Operators of a mobile robot need a place on its rear panel to park the hand-held control unit, which must stay put while the robot drives over sills. The unit is 330 mm wide, 40 mm thick and 210 mm high and weighs 1.5 kg. Its screen faces outward and starts 33 mm above its lower edge. Its 5.5 mm cable leaves the lower edge 137 mm to the right of the middle, as one faces the screen, and stays attached when the unit is lifted out. The panel is 1.5 mm sheet with four M3 threads, at ±70 mm from the holder's middle and at 45 and 135 mm above the holder's underside. 150 a year, for dry halls.

An open tray lets the unit drop in and lift out with one hand. I fold it from 1.5 mm DC01 sheet and powder coat it; one laser-cut blank needs no tooling at 150 a year.

The tray is 47 mm deep outside and leaves 2 mm in front of and behind the unit. The gap behind also clears the M3 button heads. The front lip is 28 mm high, so it ends below the screen. At each end a cheek 50 mm high stops the unit from sliding sideways, again with 2 mm of play.

The lip stops short of both ends. In the space on the cable's side, a 14 mm slot runs in from the tray's front edge, so the cable comes out together with the unit and is never threaded. Above the lip's height the back narrows to 180 mm and rises to 150 mm, just enough to reach the four screws. Gaps at the corners keep the folds apart. The upper corners of the lip and the cheeks are rounded to 6 mm in the blank, like the back's, since square ones could cut a hand that reaches in.

CAD program (FreeCAD, mm):

```python
"""Pendant holder. A tray with a cheek folded up at each end"""

import math

import FreeCAD as App
import Part
from FreeCAD import Vector

CLEAR = {2.5: 2.9, 3: 3.4, 4: 4.5, 5: 5.5, 6: 6.6, 8: 9, 10: 11, 12: 13}  # ISO 273
SKIN = 1.5
PENDANT = (330, 40, 210)
PENDANT_Y = -52
PENDANT_OUTLET = 85
HOLDER_W, HOLDER_PLAY, HOLDER_BACK, HOLDER_LIP, HOLDER_CHEEK, HOLDER_SCREWS = 180, 2, 150, 28, 50, [(y, z) for y in (-70, 70) for z in (45, 135)]
XZ = App.Rotation(Vector(1, 0, 0), 90)
YZ = App.Rotation(Vector(0, 1, 0), Vector(0, 0, 1), Vector(1, 0, 0))


def outline(points, origin, rotation):
    """A closed face through points; a third number rounds that corner."""
    corners = []
    for k, (x, y, *rounding) in enumerate(points):
        corner = Vector(x, y, 0)
        if not rounding:
            corners.append((corner,))
            continue
        radius = rounding[0]
        before = (Vector(*points[k - 1][:2]) - corner).normalize()
        after = (Vector(*points[(k + 1) % len(points)][:2]) - corner).normalize()
        angle = before.getAngle(after) / 2
        reach = radius / math.tan(angle)
        middle = corner + (before + after).normalize() * (radius / math.sin(angle) - radius)
        corners.append((corner + before * reach, middle, corner + after * reach))
    edges = []
    for k, corner in enumerate(corners):
        edges.append(Part.LineSegment(corners[k - 1][-1], corner[0]).toShape())
        if len(corner) == 3:
            edges.append(Part.Arc(*corner).toShape())
    face = Part.Face(Part.Wire(edges))
    face.Placement = App.Placement(origin, rotation)
    return face


def bent_section(points, t, radius, origin, rotation):
    """The section of a bent sheet: points run along one face, and the metal lies to their left."""
    near, far = [], []
    for k, point in enumerate(points):
        ways = [(Vector(*b) - Vector(*a)).normalize() for a, b in zip(points[max(k - 1, 0):k + 1], points[max(k, 1):k + 2])]
        left = [Vector(-way.y, way.x, 0) for way in ways]
        other = Vector(*point) + (left[0] + left[-1]) * (t / (1 + left[0].dot(left[-1])))
        radii = [(), ()] if len(ways) == 1 else [(radius + t,), (radius,)][::1 if ways[0].cross(ways[1]).z > 0 else -1]
        near.append((*point, *radii[0]))
        far.append((other.x, other.y, *radii[1]))
    return outline(near + far[::-1], origin, rotation)


def both_sides(half):
    return half + [(-x, *rest) for x, *rest in reversed(half)]


def straight_edges(shape, direction):
    return [e for e in shape.Edges if isinstance(e.Curve, Part.Line) and abs(e.Curve.Direction.dot(direction)) > 0.999]


HOLDER_X, HOLDER_Y = PENDANT[1] + 2 * (SKIN + HOLDER_PLAY), PENDANT[0] / 2 + HOLDER_PLAY + SKIN
HOLDER_SECTION = [(0, HOLDER_BACK), (0, 0), (HOLDER_X, 0), (HOLDER_X, HOLDER_LIP)]
CHEEK_SECTION = both_sides([(-HOLDER_Y, HOLDER_CHEEK), (-HOLDER_Y, 0)])

half = HOLDER_Y - 2 * SKIN - 1
piece = bent_section(HOLDER_SECTION, SKIN, SKIN, Vector(0, -half, 0), XZ).extrude(Vector(0, 2 * half, 0))
front = outline(both_sides([(half, 0), (half, HOLDER_LIP, 6), (HOLDER_W / 2, HOLDER_LIP), (HOLDER_W / 2, HOLDER_BACK, 6)]), Vector(0, 0, 0), YZ)
piece = piece.common(front.extrude(Vector(HOLDER_X, 0, 0)))

cheek_start = 2 * SKIN + 1
cheeks = bent_section(CHEEK_SECTION, SKIN, SKIN, Vector(cheek_start, 0, 0), YZ).extrude(Vector(HOLDER_X - 2 * cheek_start, 0, 0))
piece = piece.fuse(cheeks).removeSplitter()

cuts = [Part.makeBox(4 * SKIN + 2, 100, HOLDER_LIP, Vector(HOLDER_X - 2 * SKIN - 1, y - 50, 0)) for y in (half, -half)]
# the cable comes out with the pendant
cuts.append(Part.makeBox(HOLDER_X + 14, 14, HOLDER_LIP, Vector(HOLDER_X - (HOLDER_X + 14) / 2, PENDANT_OUTLET - PENDANT_Y - 7, 0)))
cuts += [Part.makeCylinder(CLEAR[3] / 2, SKIN, Vector(0, y, z), Vector(1, 0, 0)) for y, z in HOLDER_SCREWS]
piece = piece.cut(cuts).removeSplitter()

# Hands reach in past the upper corners of the lip and the cheeks
piece = piece.makeFillet(6, [e for e in straight_edges(piece, Vector(1, 0, 0)) if e.CenterOfMass.x > HOLDER_X / 2 and abs(e.CenterOfMass.z - HOLDER_LIP) < 0.01])
piece = piece.makeFillet(6, [e for e in straight_edges(piece, Vector(0, 1, 0)) if abs(e.CenterOfMass.z - HOLDER_CHEEK) < 0.01])

result = piece
Part.show(result)
```
